- Covers two status lights on the face of a drive tray. The lights should show when lit, and the holes behind should not catch the eye when dark.
- Sits in a moulded plastic recess 7.4 mm wide, 20.2 mm high and 0.3 mm deep, with its lower right corner cut off by 1.7 mm at 45 degrees.
- Behind it are two holes, 1.8 x 2.6 mm, 1.2 mm left of the recess's centre and 4.8 mm above and below it. Light pipes end 0.4 mm behind the recess floor.
- Must not stand out of the face, where sleeves and fingers pass.
- Indoors, 5 to 60 °C; 500,000 a year.

A dark tinted polycarbonate film does both jobs: it passes the light of a pipe ending just behind it and hides the holes when they are dark. Film with an adhesive back can be die-cut and needs no mould or clips.

At 0.25 mm thick it lies 0.05 mm below the face, so nothing can catch its edge. I cut it 7.1 x 19.9 mm, which leaves 0.15 mm all round for placing it by hand or machine. The cut corner follows the recess, so a window turned the wrong way round shows at once. The corners are rounded to 0.5 mm, since sharp corners on a film are where it starts to peel.

The model, in OpenSCAD:

```openscad
// Status window.

$fn = 96;

// the window's corner radius, and its room in the recess, both sides together
FILM_R = 0.5;
FILM_PLAY = 0.3;
STATUS_W = 7.4;
STATUS_H = 20.2;
STATUS_CUT = 1.7;
STATUS_T = 0.25;

// A rectangle with its lower right (1) or lower left (-1) corner cut off.
module film_outline(w, h, cut, hand) {
    polygon([
        for (p = [
            [-w / 2, -h / 2],
            [w / 2 - cut, -h / 2],
            [w / 2, cut - h / 2],
            [w / 2, h / 2],
            [-w / 2, h / 2]
        ]) [hand * p[0], p[1]]
    ]);
}

module window_outline() {
    film_outline(STATUS_W - FILM_PLAY, STATUS_H - FILM_PLAY, STATUS_CUT, 1);
}

module window() {
    linear_extrude(height = STATUS_T)
        offset(r = FILM_R)
            offset(delta = -FILM_R)
                window_outline();
}

window();
```
